A cargo drone carries a stabilised camera under a round floor plate of 156 mm. This part encloses the camera's mounts and carries a lidar.

Datum: centre of the plate's underside; z up, front towards -y.

- Tapping screws of 2.9 mm come down through the plate at (±73, 0) and (0, 73).
- The camera's carrier, 116 x 100 mm with 10 mm corners, hangs between z = -15 and -17 and sways by 2 mm.
- Cover the pan motor, 62 mm across, down to z = -43; the camera below must stay free.
- The lidar weighs 70 g. Its flat back is 54 mm wide and reaches from z = -1 to -42, upright, at y = -80. It has tapping screws of 2.9 mm at x = ±19, z = -8, and its lead leaves at x = 0, z = -28.
- Two 4 mm cables and one of 3 mm arrive from the rear near x = 16, z = -14.
- Outdoors, -20 to 43 °C.
- 30 a year.

The part must surround a swaying plate and also offer a flat, upright face. I print it in PA12 from nylon powder: at 30 a year a mould would not pay, and bosses and pad come in one piece.

It is a ring of 156 mm with 2 mm walls, open above and below, so that the camera hangs through. The carrier's corners reach 72.5 mm from the centre and the wall's inside is at 76, which leaves 3.5 mm for 2 mm of sway. At 50 mm high it covers the pan motor as far down as asked, with 7 mm to spare.

At the front a 56 mm wide pad brings the round wall out to a flat at y = -80. Bosses of 8 mm behind it give the lidar's screws 10 mm of depth. The three plate screws enter bosses 12 mm long, which stand beside the carrier's straight edges, clear of its corners. A 6 mm hole passes the lidar's lead, and a 16 mm hole at the rear passes the cables.

The part in CadQuery (millimetres):

```python
"""Camera shroud."""

import cadquery as cq

SHROUD_D, SHROUD_H, SHROUD_WALL, SHROUD_SCREW_R = 156, 50, 2, 73
SHROUD_SCREWS = [(SHROUD_SCREW_R, 0), (0, SHROUD_SCREW_R), (-SHROUD_SCREW_R, 0)]
LIDAR_FACE, LIDAR_W, LIDAR_SCREW_X, LIDAR_SCREW_DROP = 80, 54, 19, 8


def pair(x, y=0):
    return [(x, y), (-x, y)]


def make_camera_shroud():
    """Hangs from z = 0; the lidar's pad faces -y."""
    r = SHROUD_D / 2
    lidar_screws = pair(LIDAR_SCREW_X, -LIDAR_SCREW_DROP)
    pad = cq.Workplane("XY", origin=(0, -LIDAR_FACE, -SHROUD_H)).box(
        LIDAR_W + 2, LIDAR_FACE, SHROUD_H, centered=(True, False, False)
    )
    return (
        cq.Workplane("XY")
        .circle(r)
        .extrude(-SHROUD_H)
        .union(pad)
        .cut(cq.Workplane("XY").circle(r - SHROUD_WALL).extrude(-SHROUD_H))
        .pushPoints(SHROUD_SCREWS)
        .circle(8 / 2)
        .extrude(-12)
        .pushPoints(SHROUD_SCREWS)
        .circle(2.3 / 2)
        .cutBlind(-12)
        .copyWorkplane(cq.Workplane("XZ", origin=(0, 2 - LIDAR_FACE, 0)))
        .pushPoints(lidar_screws)
        .circle(8 / 2)
        .extrude(-8)
        .copyWorkplane(cq.Workplane("XZ", origin=(0, -LIDAR_FACE, 0)))
        .pushPoints(lidar_screws)
        .circle(2.3 / 2)
        .cutBlind(-10)
        .pushPoints([(0, -28)])
        .circle(6 / 2)
        .cutBlind(-8)
        .copyWorkplane(cq.Workplane("XZ", origin=(0, r, 0)))
        .pushPoints([(16, -14)])
        .circle(16 / 2)
        .cutBlind(8)
    )


result = make_camera_shroud()
```
